In a vacuum valve this fixed sleeve hides a moving bellows, 52 mm in diameter, from the wafers, together with a sliding outer sleeve of 62.4 mm bore. It stands on a flange round a 57.69 mm spigot that is 10.5 mm high; above that flange, the outer sleeve's lower edge moves from 2.5 mm with the valve open to 70.5 mm with it closed, and the part that carries the outer sleeve comes down to 76 mm. The sleeves must overlap when closed and must never touch, there is no load but the sleeve's own weight at a 45° lean, and the yearly need is 400.

The length has a narrow window. Below 70.5 mm the bellows would show when the valve is closed; above 76 mm the moving part would strike the sleeve when open. At 73 mm it overlaps by 2.5 mm and clears by 3 mm.

The diameters follow from the gap between bellows and outer sleeve. An outside of 60 mm leaves 1.2 mm to the sliding sleeve, and a bore of 57.6 mm leaves 2.8 mm to the bellows. The wall is 1.2 mm.

The bore is 0.09 mm smaller than the spigot, so a light press holds the sleeve without screws or trapped threads in the vacuum. A 0.5 mm chamfer leads it on.

It is turned inside and out from thick 6061 tube, parted off and faced. Polished, it is easy to wipe clean.

CAD program (build123d, mm):

```python
"""Inner shield."""

from build123d import *

EDGE = 0.5  # lead-in and edge break of turned pieces
SHIELD_IN_D = 60
SHIELD_IN_BORE = 57.6
SHIELD_IN_L = 73
SHIELD_IN_OUT = [(SHIELD_IN_D, 0, 0.2), (SHIELD_IN_D, SHIELD_IN_L, 0.3)]
SHIELD_IN_IN = [(SHIELD_IN_BORE, 0, EDGE), (SHIELD_IN_BORE, SHIELD_IN_L, 0.2)]


def half_section(outside, inside=None):
    """The (r, z) corners of a turned piece from its (diameter, z, chamfer) lists, both from bottom to top."""
    inside = inside or [(0, outside[0][1]), (0, outside[-1][1])]
    ring = [(Vector(c[0] / 2, c[1]), c[2] if len(c) > 2 else 0) for c in outside + inside[::-1]]
    corners = []
    for k, (here, size) in enumerate(ring):
        near = (ring[k - 1][0], ring[(k + 1) % len(ring)][0])
        corners += [here + (other - here).normalized() * size for other in near] if size else [here]
    return [(p.X, p.Y) for p in corners]


def section(outside, inside=None):
    with BuildSketch(Plane.XZ) as half:
        Polygon(*half_section(outside, inside), align=None)
    return half.sketch


with BuildPart() as shield:
    revolve(section(SHIELD_IN_OUT, SHIELD_IN_IN), Axis.Z)

result = shield.part
```
